This pin is a pivot of the parallel links that raise and lower a robot's scrubbing and drying units. Measured from its middle, two steel plates have their inner faces at ±108 mm; they are 6.35 mm thick, with holes reamed to 8 mm. Inside them sit either two bushed links, from 98.3 to 106.2 mm and tied together, or two loose rod ends, from 99.3 to 107.2 mm, which must not wander inward. It has to go in from one side in one straight move. When a brush catches on a sill, each bushed link pulls with 1.1 kN. Dirty water reaches it, and 2,400 are needed a year.

One straight move means no head and no step, so the pin is a plain bar held by E-clips. I use drawn 303 of 7.938 mm, which runs in the 8 mm holes with 0.06 mm of play and keeps its drawn skin. Only the ends and grooves are turned.

Four grooves, 7 mm at the root and 1.1 mm wide, make one pin serve both places. The outer pair starts 0.6 mm outside the plates; the inner pair holds the loose rod ends. At 240 mm, about 4 mm of bar remain beyond each outer groove, and 1 mm chamfers lead the pin in.

The link's middle is 9 mm from the plate's, so 1.1 kN bends the pin with 9.9 N m. At an inner groove (33.7 mm³) that is 295 MPa, against about 400 MPa for thin drawn bar. The margin is modest, and the grooves set it.

The part in CadQuery (millimetres):

```python
"""Link pin. Runs through both sides of a lift, so it goes in from outside in one straight move."""

import cadquery as cq

T64 = 6.35
T79 = 7.94
LUG_X = 108
LINK_PLAY = 0.8  # at each bush's flange and each rod end: it takes up the tolerance of the weldments
EYE_X = LUG_X - LINK_PLAY - T79
LINK_PIN_D, LINK_PIN_L, PIN_GROOVE = 7.938, 240, (7, 1.1)  # drawn bar in holes reamed 8; grooves for E-clips DIN 6799 7
PIN_GROOVES = (EYE_X - 1.5, LUG_X + T64 + 0.6)  # inside the loose rod ends, and outside the plates

root, wide = PIN_GROOVE
pin = cq.Workplane("XY").cylinder(LINK_PIN_L, LINK_PIN_D / 2).faces("|Z").edges().chamfer(1)
for z in PIN_GROOVES:
    groove = cq.Workplane("XY", origin=(0, 0, z)).circle(LINK_PIN_D).circle(root / 2).extrude(wide)
    pin = pin.cut(groove).cut(groove.mirror("XY"))

result = pin
```
